- Floor of the closed electronics head on a survey drone, and at the same time the ceiling of its two battery bays.
- Datum: aircraft centre, y toward the tail; z = 0 is the roof that it is screwed to. Behind y = -50 only a 20 mm wide spine supports it.
- Roof screws, 2.9 mm: (±48, -108), (0, -8), (0, 108). A moulding mark stands up at (0, -30).
- Top cover: eight 2.9 mm screws at (±24, -122), (±50, -34), (±50, 32), (±50, 98), seat at z = 9.5. A foam gasket lies at z = 5.5 round an outline 129 mm wide, y -135 to 129; closing force 80 N.
- Heat spreader: seats at (±26, 20), (±26, 76), z = 9.5.
- Batteries slide along y. Each has an upright edge at x = 12.2 to 14.2, up to z = -0.3, to be kept from moving outward. At x = 15, just outside that edge, their top is at z = -2.5; at x = 55 it is at z = -3.3.
- Cable loom: 72 x 38 mm at (0, -96). A foam frame in the roof, 82 x 54 mm outside and 72 x 44 mm inside, seals against the tray's underside round it. Camera leads cross the front rim at x = -50, 0, 25.5 and 50.
- Showers outside; 300 a year.

One PC-ABS moulding replaces a floor, a gasket seat, twelve standoffs and the battery guides. It is a shallow tray with 2 mm walls, 5.5 mm high to the gasket. All its features point up or down, so the mould needs no slides, and it parts at the rim. The rails, the loom window, the notches and the roof screw holes have 1° of draft, because upright sides would drag as the mould opens. It takes 0.04 mm off each side of a rail's tip. The openings widen upward, so the loom window is still 72 x 38 mm at the underside, where the foam frame seals.

- **Bosses:** twelve, 6.2 mm across at the top, end at 9.5 mm. Their 2.4 mm pilots stop 1.1 mm above the underside, so no screw hole opens into the battery bays.
- **Rails:** four underneath, 1.6 mm wide at the root and 2.2 mm deep. The inner pair runs 0.4 mm outside the batteries' upright edges and holds them in. The outer pair passes about 1 mm above the cases and limits their tilt.
- **Openings:** the loom has its window. Four 5 mm notches in the front rim take the camera leads and are filled with silicone.
- **Underside:** a pocket 0.6 mm deep clears the moulding mark on the roof, so the tray lies flat.

CAD program (build123d, mm):

```python
"""Head tray. Heights count from the plane of the rotor arms: the brief's z = 0 is ROOF_Z here."""

import math
from functools import cache
from build123d import *

WALL = 2
DRAFT = 1
NOSE_Y = -138
HULL_X = 67
NOSE_PLAN = [(40, NOSE_Y, 10), (HULL_X, -114, 10)]
HEAD_PLAN = [*NOSE_PLAN, (HULL_X, 114, 12), (54, 132, 12)]
ROOF_Z = 109.5
SEAM_Z = 115
HEAD_INSET, HEAD_DRAFT = 2.6, 3
RAIL_XS, RAIL_W, RAIL_H, RAIL_Y, RAIL_L = (15.4, 55), 1.6, 2.2, 33, 146
TRAY_SCREWS = [(48, -108), (-48, -108), (0, -8), (0, 108)]
COVER_SCREWS = [(s * x, y) for x, y in ((24, -122), (50, -34), (50, 32), (50, 98)) for s in (1, -1)]
SPRUE_Y, SPRUE_POCKET = -30, (8, 0.6)  # the tray clears the main shell's sprue mark
LOOM_WINDOW, LOOM_Y = (72, 44), -96
PILOT_D = 2.3
CLEAR_D = 3.4
BOSS_D = 6.2
EYE_X = 50
RANGER_X = 25.5
MODULE_YS = (20, 76)
MODULE_HOLE_X = 26
MODULE_Z = 119


def rounded(corners, inset=0.0):
    """A face through anticlockwise corners (x, y, radius), moved in by inset."""
    marks = []
    for before, (x, y, r), after in zip(corners[-1:] + corners[:-1], corners, corners[1:] + corners[:1]):
        here = Vector(x, y)
        a, b = (here - Vector(*before[:2])).normalized(), (Vector(*after[:2]) - here).normalized()
        turn = math.atan2(a.cross(b).Z, a.dot(b))
        here += Vector(-a.Y - b.Y, a.X + b.X).normalized() * (inset / math.cos(turn / 2))
        r = r and max(r - inset * math.copysign(1, turn), 0.5)
        run = r * math.tan(abs(turn) / 2)
        marks.append((here - a * run, here + (b - a).normalized() * (r / math.cos(turn / 2) - r), here + b * run))
    edges = []
    for arc, following in zip(marks, marks[1:] + marks[:1]):
        if (arc[0] - arc[2]).length > 1e-6:
            edges.append(Edge.make_three_point_arc(*arc))
        edges.append(Edge.make_line(arc[2], following[0]))
    return Face(Wire(edges))


def plan(half, inset=0.0, z=0.0):
    """A face that is symmetric about x = 0, at height z."""
    return Pos(0, 0, z) * rounded([*half, *[(-x, y, r) for x, y, r in reversed(half)]], inset)


def turned(profile):
    """A body of revolution about z through (radius, z) or (radius, z, corner radius)."""
    with BuildPart() as body:
        revolve(Plane.XZ * rounded([(*p, 0)[:3] for p in profile]), Axis.Z)
    return body.part


def peg(d, length, draft=DRAFT):
    """A round that is d across at z = 0 and widens by draft toward z = length."""
    far = d / 2 + abs(length) * math.tan(math.radians(draft))
    return turned([(0, 0), (d / 2, 0), (far, length), (0, length)])


def slab(face, start, end, plane=Plane.XY, taper=0.0):
    """A flat face drawn out along a plane's normal, narrowing by taper."""
    with BuildPart() as body:
        extrude(plane.offset(start) * face, abs(end - start), dir=plane.z_dir * math.copysign(1, end - start), taper=taper)
    return body.part


def oblong(w, h, r=0.0, x=0.0, y=0.0):
    return rounded([(x + i * w / 2, y + j * h / 2, r) for i, j in ((1, -1), (1, 1), (-1, 1), (-1, -1))])


def at_height(points, z):
    return [(x, y, z) for x, y in points]


def rails(root, tip):
    return [slab(oblong(RAIL_W, RAIL_L, 0.5, s * x, RAIL_Y), root, tip, taper=DRAFT) for x in RAIL_XS for s in (1, -1)]


@cache
def tray_body(wall=0):
    slope = math.tan(math.radians(HEAD_DRAFT))
    return slab(plan(HEAD_PLAN, HEAD_INSET + wall + (SEAM_Z - ROOF_Z - wall) * slope), ROOF_Z + wall, SEAM_Z, taper=-HEAD_DRAFT)


def lead_notches():
    """Ways for the nose cameras' leads through the tray's rim, potted with silicone once the leads lie in them."""
    return [slab(oblong(5, 20, 0, x, NOSE_Y + 9), ROOF_Z + WALL + 0.6, SEAM_Z, taper=-DRAFT) for x in (-EYE_X, 0, RANGER_X, EYE_X)]


floor = ROOF_Z + WALL
with BuildPart() as tray:
    add(tray_body())
    add(tray_body(WALL), mode=Mode.SUBTRACT)
    add(lead_notches(), mode=Mode.SUBTRACT)
    add(rails(ROOF_Z, ROOF_Z - RAIL_H))
    add(Pos(0, SPRUE_Y, ROOF_Z + SPRUE_POCKET[1]) * peg(SPRUE_POCKET[0], -SPRUE_POCKET[1], 30), mode=Mode.SUBTRACT)
    with Locations(at_height(COVER_SCREWS + [(s * MODULE_HOLE_X, y) for y in MODULE_YS for s in (1, -1)], MODULE_Z)):
        add(peg(BOSS_D, floor - MODULE_Z))
        add(peg(PILOT_D + 0.1, floor - MODULE_Z - 0.9, -0.6), mode=Mode.SUBTRACT)
    add(slab(oblong(LOOM_WINDOW[0], LOOM_WINDOW[1] - 6, 6, 0, LOOM_Y), ROOF_Z, floor, taper=-DRAFT), mode=Mode.SUBTRACT)  # widens upward, away from the foam frame
    with Locations(at_height(TRAY_SCREWS, ROOF_Z)):
        add(peg(CLEAR_D, WALL), mode=Mode.SUBTRACT)

result = tray.part
```
